At a robot's rear, one support must carry the charging block, a 0.6 kg scanner and the service fittings, standing on a base at z 34 with its rear face at y 0 (mm; x to the robot's left, z from the floor). The block screws on at x ±92, z 89 and 113, with leads at x ±50, z 101, and docks push it with 100 N; the scanner's cradle rests at z 131 on M5 screws at x ±22, y −18, driven from below. Fittings sit at x −267 (22 mm thread) and −226 (30 mm boss, M4 screws), z 105, and at x −298, z 94 and 116 (12 mm threads). The base has M4 threads at x −240, −100 and 100, y −22; the base is open for a caster beyond x −277. One per robot, 200 a year.

All the fittings face rearward, so one upright sheet can take them, with a foot below and a tab on top. It is 3 mm S235, laser cut, bent and powder coated.

The web is 427 mm wide. Docking bends it at the foot by 100 N × 67 mm = 6.7 Nm; over about 300 mm of remaining foot that is 15 MPa.

A 64 mm tab folds forward at z 131 for the scanner, with 4 mm reliefs beside its bend. The foot is cut away beneath it over 72 mm, so a straight driver reaches the scanner's screws from below. It also ends at x −262, clear of the caster.

The foot's holes are 5.5 mm for M4 screws, so the whole group can shift 0.75 mm to centre the charging block in the shell. The lead holes are 14 mm, for cable bushes.

The part in build123d (millimetres):

```python
"""Dock bracket. Carries charging block, rear lidar (the scanner) and service fittings; z = 0 is the top of the base, 34 above the floor, and y = 0 the bracket's rear face."""

from build123d import *

LENGTH = 1180
CLEARANCE = 30
END_Y = LENGTH / 2
PANEL_HOLE = 22.3
DOCK_W = 206
DOCK_Z = 101
DOCK_T = 36
PAD_X = 50
DOCK_FACE = END_Y - 4  # behind the wall, so that the shell lifts off past the block
HATCH_X = -251
HATCH_Z = 105
HATCH_W = 127
BASE_T = 4
FLOOR = CLEARANCE + BASE_T
BRACKET_T, CRADLE_T = 3, 2
LIDAR_SCAN = 57
LIDAR_HOLES = 44
REAR_SCAN_Z = 190
REAR_LIDAR_Z = REAR_SCAN_Z - LIDAR_SCAN
DOCK_BACK, DOCK_WEB_TOP = DOCK_FACE - DOCK_T, 127
DOCK_TAB_W = 64
DOCK_TAB_L = 28
DOCK_RELIEF = 4
DOCK_FEET, DOCK_FOOT_END = [(x, DOCK_BACK - 22) for x in (-240, -100, 100)], -262
PAD_LEAD = 14
DOCK_SCREWS = [(x, DOCK_Z + z) for x in (-92, 92) for z in (-12, 12)]
REAR_LIDAR_SCREWS = [(s * LIDAR_HOLES / 2, DOCK_BACK - 18) for s in (-1, 1)]
SERVICE_XZ = [(-267, HATCH_Z), (-226, HATCH_Z), (-298, HATCH_Z - 11), (-298, HATCH_Z + 11)]  # manual charging socket, isolator, network socket, control fuse
SMALL_PANEL_HOLE = 12.2  # for M12 x 1
ISOLATOR_BOSS = 30
ISOLATOR_SCREWS = [(-18, -13), (18, 13)]
CLEAR = {3: 3.4, 4: 4.5, 5: 5.5, 6: 6.6, 8: 9, 10: 11}
LEFT = (1, 0, 0)
SIT = (Align.CENTER, Align.CENTER, Align.MIN)
CUT = Mode.SUBTRACT


def corners(a, b, about=(0, 0)):
    """Four points, or two if b is 0."""
    return [(about[0] + i * a / 2, about[1] + j * b / 2) for i in (-1, 1) for j in ((-1, 1) if b else (0,))]


def discs(points, d, plane=Plane.XY):
    with BuildSketch(plane) as sketch:
        with Locations(*points):
            Circle(d / 2)
    return sketch.sketch


def drill(points, d, plane=Plane.XY, depth=None):
    """Holes into the piece being built: from the plane against its normal, or right through."""
    extrude(discs(points, d, plane), amount=-(depth or LENGTH), both=depth is None, mode=CUT)


def folded(line, t, r, plane):
    """Section of sheet t thick that lies to the left of a line with corners; r is the inner bend radius."""
    points = [Vector(p) for p in line]
    ways = [(b - a).normalized() for a, b in zip(points, points[1:])]
    sides = [Vector(-w.Y, w.X) * t for w in ways]
    other = [points[0] + sides[0], *(p + (a + b) / (1 + a.dot(b) / t**2) for p, a, b in zip(points[1:], sides, sides[1:])), points[-1] + sides[-1]]
    with BuildSketch(plane) as sketch:
        Polygon(*points, *other[::-1], align=None)
        for k in range(1, len(points) - 1):
            outer, inner = (points[k], other[k]) if ways[k - 1].cross(ways[k]).Z > 0 else (other[k], points[k])
            fillet(sketch.vertices().sort_by_distance(inner)[0], r)
            fillet(sketch.vertices().sort_by_distance(outer)[0], r + t)
    return sketch.sketch


top, left, right = REAR_LIDAR_Z - CRADLE_T - FLOOR, DOCK_W / 2 + 10, HATCH_X - HATCH_W / 2
root = top - 3 * BRACKET_T
with BuildPart() as part:
    extrude(folded([(-32, 0), (0, 0), (0, DOCK_WEB_TOP - FLOOR)], BRACKET_T, BRACKET_T, Plane.YZ.offset(right)), amount=left - right, dir=LEFT)
    with Locations((0, 0, root), (0, 0, 0)):
        Box(DOCK_TAB_W + 2 * DOCK_RELIEF, 80, 10, align=SIT, mode=CUT)  # the tab's bend reliefs, and a way for the driver to the lidar's screws
    extrude(folded([(0, root), (0, top), (-DOCK_TAB_L, top)], BRACKET_T, BRACKET_T, Plane.YZ), amount=DOCK_TAB_W / 2, both=True)
    with Locations((right, 0, 0)):
        Box(2 * (DOCK_FOOT_END - right), 80, 10, align=SIT, mode=CUT)  # the rear caster swivels past here
    drill([(x, y - DOCK_BACK) for x, y in DOCK_FEET], CLEAR[5])  # wide, to centre the block in its opening
    drill([(x, y - DOCK_BACK) for x, y in REAR_LIDAR_SCREWS], CLEAR[5])
    drill([(x, z - FLOOR) for x, z in DOCK_SCREWS], CLEAR[5], Plane.XZ)
    drill(corners(2 * PAD_X, 0, (0, DOCK_Z - FLOOR)), PAD_LEAD, Plane.XZ)
    for (x, z), d in zip(SERVICE_XZ, (PANEL_HOLE, ISOLATOR_BOSS + 1, SMALL_PANEL_HOLE, SMALL_PANEL_HOLE)):
        drill([(x, z - FLOOR)], d, Plane.XZ)
    drill([(SERVICE_XZ[1][0] - u, HATCH_Z + v - FLOOR) for u, v in ISOLATOR_SCREWS], CLEAR[4], Plane.XZ)

result = part.part
```
